This is the running surface of a driven wheel on a cleanroom robot. It surrounds an aluminium hub, 40 mm wide, whose axle lies 90 mm above the floor. From the hub's inner face, the hub measures 156 mm across up to 5 mm, 166 mm from 5 to 35 with 1 mm chamfers, and 140 mm from 35 to 40. The wheel carries 450 N, drives with up to 20 N m, is pushed sideways with up to 270 N in turns, and runs at 1.5 m/s on smooth epoxy that it must not mark. Yearly need: 200.

It must grip, leave no marks and stay on the hub. I choose a polyurethane of 92 Shore A and inject it round the warmed and primed hub, so nothing has to be stretched on or glued later.

The axle height makes the tread 180 mm across, which leaves 7 mm of material over the rim. Drive barely loads the bond: 241 N at the rim, on some 15,600 mm², is 0.015 MPa. Side push is the likelier way to peel it. The material therefore fills both steps of the hub and wraps the rim's shoulders, 5 mm thick on each side, flush with the hub's faces.

The surface is crowned by 0.4 mm, so contact begins in the middle. It also falls away to both sides from there, and the mould can part at the crown. The outer edges are rounded to 2 mm.

The model, in CadQuery:

```python
"""Tread."""

import cadquery as cq

WHEEL_D = 180
WHEEL_W = 40
RIM_D = 166
TREAD_SIDE_D, TREAD_LIP_D, TREAD_SIDE_T, TREAD_CROWN = 140, 156, 5, 0.4  # the tread wraps both shoulders of the rim


def contour(start, lands, inside=False, edge=0.5):
    """(diameter, z) along a turned piece; each land is (diameter, z where it ends), and corners that stand out are chamfered."""
    points, way = [], 1 if inside else -1
    for k, (d, end) in enumerate(lands):
        first, last = (d > 0 and (not 0 <= j < len(lands) or (lands[j][0] - d) * way >= 3 * edge) for j in (k - 1, k + 1))
        points += [(d + 2 * edge * way, start), (d, start + edge)] if first else [(d, start)]
        points += [(d, end - edge), (d + 2 * edge * way, end)] if last else [(d, end)]
        start = end
    return points


RIM_END = WHEEL_W - TREAD_SIDE_T
HUB_OUT = [(TREAD_LIP_D, 0), (TREAD_LIP_D, TREAD_SIDE_T), *contour(TREAD_SIDE_T, [(RIM_D, RIM_END)], edge=1), (TREAD_SIDE_D, RIM_END), (TREAD_SIDE_D, WHEEL_W)]


def make_tread():
    shoulder = WHEEL_D / 2 - TREAD_CROWN
    points = [(shoulder, 0), *[(d / 2, z) for d, z in HUB_OUT], (shoulder, WHEEL_W)]
    section = cq.Sketch()
    for start, end in zip(points, points[1:]):
        section = section.segment(start, end)
    section = (
        section.arc((shoulder, WHEEL_W), (WHEEL_D / 2, WHEEL_W / 2), (shoulder, 0))
        .assemble()
        .vertices(">X")
        .fillet(2)
        .reset()
    )
    return cq.Workplane("XZ").placeSketch(section).revolve(360, (0, 0, 0), (0, 1, 0))


result = make_tread()
```
